- Outer face of a gripper's tactile fingertip: it touches the work, and keeps room light from a camera inside.
- Datum: top face of the fingertip's hard rim; sizes in mm.
- Inside: a soft silicone layer, 31.4 x 22.4 and 3 high, with a 1 mm radius on its top edge.
- Rim: the same outline for the first 0.5 down, then narrowing to 30.6 x 21.6 at 2 down, where a shoulder of 33 x 24 begins.
- Grip: up to 50 N, with sideways drag from a 0.5 kg object; needs a friction coefficient of at least 0.35.
- Must follow small shapes and not peel.
- Indoor use. Two per gripper, 100 a year.

Peeling is the main danger, because every lift drags the skin sideways. I cast it in place from soft black silicone, over the soft layer and down into the narrowing neck of the rim. The skirt is 0.8 mm thick at the top of the rim and 1.2 mm at the bottom, so it is keyed under the rim as well as bonded to it.

Over the face the skin is 0.8 mm thick, so that small shapes still reach the layer beneath. The black colour shuts out room light and gives the camera a dark background. Silicone should also give the friction that the lift needs, which a test must confirm.

The outside is flush with the 33 x 24 mm shoulder, so no lip stands out to catch. The outer edge has a radius of 1.8 mm, which keeps the wall even over the layer's 1 mm edge.

The model, in FreeCAD:

```python
"""Sensor skin. From the shell's rim: a cap over the translucent layer, with a skirt that fills the rim's neck."""

import FreeCAD as App
import Part
from FreeCAD import Vector

SENSOR_L, SENSOR_H, SENSOR_R = 33, 24, 2
TRANSLUCENT_T = 3
SKIN_T = 0.8
RIM_H, RIM_LAND, RIM_NECK, SKIN_R = 2, 0.5, 1.2, 1.8  # the rim is bevelled back to a neck, in which the skin is keyed against peeling


def edges_at(part, z):
    return [e for e in part.Edges if e.BoundBox.ZMin > z - 0.01 and e.BoundBox.ZMax < z + 0.01]


def tip_section(inset, z):
    """The fingertip's outline, so much smaller all round."""
    x, y, r = SENSOR_L / 2 - SENSOR_R, SENSOR_H / 2 - SENSOR_R, SENSOR_R - inset
    up = Vector(0, 0, 1)
    return Part.Wire([
        Part.makeLine(Vector(x + r, -y, z), Vector(x + r, y, z)),
        Part.makeCircle(r, Vector(x, y, z), up, 0, 90),
        Part.makeLine(Vector(x, y + r, z), Vector(-x, y + r, z)),
        Part.makeCircle(r, Vector(-x, y, z), up, 90, 180),
        Part.makeLine(Vector(-x - r, y, z), Vector(-x - r, -y, z)),
        Part.makeCircle(r, Vector(-x, -y, z), up, 180, 270),
        Part.makeLine(Vector(-x, -y - r, z), Vector(x, -y - r, z)),
        Part.makeCircle(r, Vector(x, -y, z), up, 270, 360),
    ])


def tip_rim():
    """The top of the shell, hanging from z = 0: a straight land over a bevelled neck."""
    neck = Part.makeLoft([tip_section(RIM_NECK, -RIM_H), tip_section(SKIN_T, -RIM_LAND)], True, True)
    land = Part.Face(tip_section(SKIN_T, -RIM_LAND)).extrude(Vector(0, 0, RIM_LAND))
    return neck.fuse(land)


def make_translucent_layer():
    part = Part.Face(tip_section(SKIN_T, 0)).extrude(Vector(0, 0, TRANSLUCENT_T))
    return part.makeFillet(SKIN_R - SKIN_T, edges_at(part, TRANSLUCENT_T))


top, inside = TRANSLUCENT_T + SKIN_T, make_translucent_layer().fuse(tip_rim())
part = Part.Face(tip_section(0, -RIM_H)).extrude(Vector(0, 0, RIM_H + top))
part = part.makeFillet(SKIN_R, edges_at(part, top))

result = part.cut(inside).removeSplitter()
Part.show(result)
```
